A fitter sets a robot wrist's pitch axis to zero by eye, and must read it to 0.1°. The fixed half of the seam carries a scale with marks 1° apart, from −6° to +6°, its face at 105 mm radius from the pitch axis. This part is the moving half. It is glued to a cylindrical land of 104 mm radius, cut 10.5 mm down from the seam face of an iron plate whose rim has a radius of 105 mm. The land is 20° long, with run-outs beyond both ends. The gap to the fixed scale is 1 mm. The part carries no load, but meets grease, dust and wiping. The yearly need is 1,500.

Reading 0.1° against 1° marks calls for a vernier: thirteen marks 0.9° apart, from −5.4° to +5.4°. The mark that lines up gives the tenths, up to 0.6° either way. From 0.4° on, a second mark lines up on the other side of the zero mark; the one that counts is on the side to which the zero mark has moved. At 105 mm radius a tenth of a degree is 0.18 mm, so the marks are 0.15 mm wide to keep neighbours distinct.

The marks start at the edge next to the seam, where the two scales meet. They are 5 mm long, and the zero mark is 8 mm so that it is found at once. They are engraved 0.3 mm deep, because print would wear off with wiping.

The strip is 5052 aluminium, 1 mm thick, engraved and cut flat and then rolled to 104 mm radius. That thickness brings its face flush with the plate's rim at the seam, where tools don't catch it. At 10 mm tall it fits the land with 0.5 mm to spare.

CAD program (CadQuery, mm):

```python
"""Zero vernier, drawn upside down: z is the pitch axis, z = 0 the edge at the seam, and +z points down the land."""

import cadquery as cq

SCALE_R = 104
SCALE_SPAN = 20
SCALE_H = 10
SCALE_T = 1
SCALE_TICKS = {"main": [k * 1.0 for k in range(-6, 7)], "vernier": [k * 0.9 for k in range(-6, 7)]}  # degrees
TICK_L, ZERO_TICK_L, TICK_W, TICK_DEPTH = 5, 8, 0.15, 0.3

ticks = SCALE_TICKS["vernier"]

strip = (
    cq.Workplane("XZ")
    .moveTo(SCALE_R, 0)
    .rect(SCALE_T, SCALE_H, centered=False)
    .revolve(SCALE_SPAN, (0, 0, 0), (0, 1, 0))
    .rotate((0, 0, 0), (0, 0, 1), -SCALE_SPAN / 2)
)
for angle in ticks:
    tick = (
        cq.Workplane("XY")
        .box(2 * TICK_DEPTH, TICK_W, 2 * (TICK_L if angle else ZERO_TICK_L))
        .translate((SCALE_R + SCALE_T, 0, 0))
        .rotate((0, 0, 0), (0, 0, 1), angle)
    )
    strip = strip.cut(tick)

result = strip
```
